If a robot's base joint runs away, a piece under its swinging arm must hit a fixed screw head and absorb the blow. Design that piece. The datum is the arm's flat underside; radii are from the joint's axis.

- It is carried by a cast lug under the arm, 16 mm radially by 26 mm across, with 2.5 mm corners. The lug is centred at 88 mm radius, is 10 mm high and has an M5 thread in its end.
- The screw head is 18 mm in diameter, at 85 mm radius, and stands from 4 to 16 mm below the datum. First touch must come when its axis is 23.1° from the lug's centreline, on either side.
- The blow is 50 J. The lug may see 12 kN, and the head may sink in by 8 mm at most.
- A fixed flange reaches to 75 mm radius, and a deck lies 15 mm below the datum.
- It is replaced after a blow.
- 1,200 a year.

50 J within 8 mm and 12 kN leaves no room for a hard stop. I use polyurethane of 70 Shore D, which I estimate gives 6 mm under 11 kN. That is to be tested, and it does not yet account for the blow. The round end meets the head on a line, so the force starts from nothing. If it rises evenly, 11 kN over 6 mm takes only 33 J, which is 17 J short, and even 12 kN over 8 mm takes 48 J. The cap as drawn must not be released until it has stopped 50 J within both limits. If it fails, its ends must be reshaped to fit the head's 9 mm radius, with the touch angle kept, so that the full width bears from the start.

The piece is a cap over the lug, so the casting takes the blow and the screw only keeps the cap on. Outside it is 54 x 22 mm with fully round ends. These ends meet the screw head at the set angle on both sides, and leave about 12 mm of plastic between head and lug. The 22 mm width keeps 2 mm off the flange.

At 14 mm high it clears the deck by 1 mm and overlaps the head by 10 mm, so the blow lands on a strip that widens to 14 mm, or about 140 mm², when the head has sunk in by 6 mm. The pocket is 10 mm deep with 0.1 mm of play all round. Below it a 4 mm floor takes one countersunk M5 screw, so a crushed cap is changed quickly.

It is milled from plate. The pocket's 2.6 mm corners let a 5 mm cutter in, and no mould has to be paid for.

CAD program (build123d, mm):

```python
"""Stop dog. A cap over the lug under the inner arm; z = 0 lies on the arm's underside, and z points down."""

from build123d import *

CLEARANCE = {3: 3.4, 4: 4.5, 5: 5.5, 6: 6.6, 8: 9}
COUNTERSINK = 2.24  # diameters across, ISO 10642
DOG = (22, 54)
DOG_H = 14
DOG_LUG = (16, 26)
DOG_LUG_H = 10
DOG_SCREW = 5
LUG_CORNER, LUG_PLAY = 2.5, 0.2


def countersinks(z, points, d):
    with Locations(*[(x, y, z) for x, y in points]):
        CounterSinkHole(CLEARANCE[d] / 2, COUNTERSINK * d / 2, counter_sink_angle=90)


def inset(sketch, by):
    return Face(sketch.face().outer_wire().offset_2d(-by)) if by else sketch.face()


def rounded(size, corner, at=(0, 0)):
    with BuildSketch() as plan:
        with Locations(at):
            RectangleRounded(*size, corner)
    return plan.sketch


def stop_dog_plan():
    with BuildSketch() as plan:
        SlotOverall(DOG[1], DOG[0], rotation=90)
    return plan.sketch


with BuildPart() as dog:
    extrude(stop_dog_plan(), amount=DOG_H, dir=(0, 0, 1))
    extrude(inset(rounded(DOG_LUG, LUG_CORNER), -LUG_PLAY / 2), amount=DOG_LUG_H, dir=(0, 0, 1), mode=Mode.SUBTRACT)
    countersinks(DOG_H, [(0, 0)], DOG_SCREW)

result = dog.part
```
